This is the outer skin of a cooker's control panel, which greasy hands press and wet cloths wipe. 800 a year.

It lies on an adhesive spacer, 348 × 85 mm. Datum is the spacer's centre and outer face, x right, y up.

- Ten keys with 12 mm caps that stand 0.3 mm above the spacer: eight at y −28, pitch 21.6 mm, and two at x ±58, y 0. They are pressed through the skin.
- Ten lamps at y 28, pitch 17 mm, behind 6 mm openings.
- A lit display behind a 51 × 20 mm window at the centre.
- Two knobs at x ±122, y 0. Their shaft seals have 9 mm necks; the 42 mm skirts turn 1.7 mm above the spacer.

No water may get in at keys, lamps or display, and a finger should find the keys by feel.

One closed sheet keeps the water out better than separate caps and lenses, so the only openings are the two 9 mm holes for the knob seals. I use dark-tinted, transparent, flame-retardant polycarbonate, 0.3 mm thick: light passes through it, and it bends under a finger.

Each key gets a pad raised by 0.4 mm, with a flat top 14 mm across. The cap rises 0.3 mm into it, so 0.1 mm stays free above it and 1 mm around it, and the film does not hold the key down. The lamps get pads 12 mm across.

Two raised rims, 2.4 mm wide, frame the whole panel (318 × 78 mm) and the display with its two keys (176 × 34 mm). None of this relief lies under the knob skirts.

All the relief has one height, so the sheet is embossed warm over a single plate. It is then trimmed and pierced.

CAD program (CadQuery, mm):

```python
"""Face film. It closes the openings of the spacer (FASCIA): lamps and digits shine through it, and the keys are pressed through its embossed pads.
Here the spacer's centre is at x = 0, y = 56, so every y is 56 more than in the brief; z is 0 on the spacer's outer face."""

import cadquery as cq


def grid(xs, ys):
    return [(x, y) for y in ys for x in xs]


def row(count, pitch, middle=0):
    return [middle + (k - (count - 1) / 2) * pitch for k in range(count)]


PANEL_MID = 56
FASCIA = (348, 85)
FILM_T = 0.3
EMBOSS = 0.4
KNOBS = grid(row(2, 244), [PANEL_MID])
KNOB_HOLE = 9
KEYS, KEY_D = grid(row(8, 21.6), [28]) + grid(row(2, 116), [PANEL_MID]), 14
LAMPS = grid(row(10, 17), [84])
LAMP_D = 12
FILM_RIMS, FILM_RIM_W = ((318, 78, 3), (176, 34, 9)), 2.4  # embossed round the whole panel and round the display: width, height, corner


def emboss():
    pads = cq.Workplane("XY")
    for spots, d in ((KEYS, KEY_D), (LAMPS, LAMP_D)):
        cone = cq.Solid.makeCone(d / 2 + EMBOSS, d / 2, EMBOSS)
        pads.add([cone.translate(cq.Vector(x, y, 0)) for x, y in spots])
    for width, height, corner in FILM_RIMS:

        def edge(inset, up):
            outline = cq.Sketch().rect(width - 2 * inset, height - 2 * inset).vertices().fillet(corner - inset).reset()
            return outline.moved(cq.Location(cq.Vector(0, PANEL_MID, up)))

        outer = cq.Workplane("XY").placeSketch(edge(0, 0), edge(EMBOSS, EMBOSS)).loft()
        inner = cq.Workplane("XY").placeSketch(edge(FILM_RIM_W, 0), edge(FILM_RIM_W - EMBOSS, EMBOSS)).loft()
        pads.add(outer.cut(inner))
    return pads


pads = emboss()

film = (
    cq.Workplane("XY", origin=(0, PANEL_MID, 0))
    .box(*FASCIA, FILM_T, centered=(True, True, False))
    .edges("|Z")
    .fillet(0.5)
    .union(pads.translate((0, 0, FILM_T)))
    .cut(pads)
    .cut(cq.Workplane("XY").pushPoints(KNOBS).circle(KNOB_HOLE / 2).extrude(FILM_T))
)

result = film
```
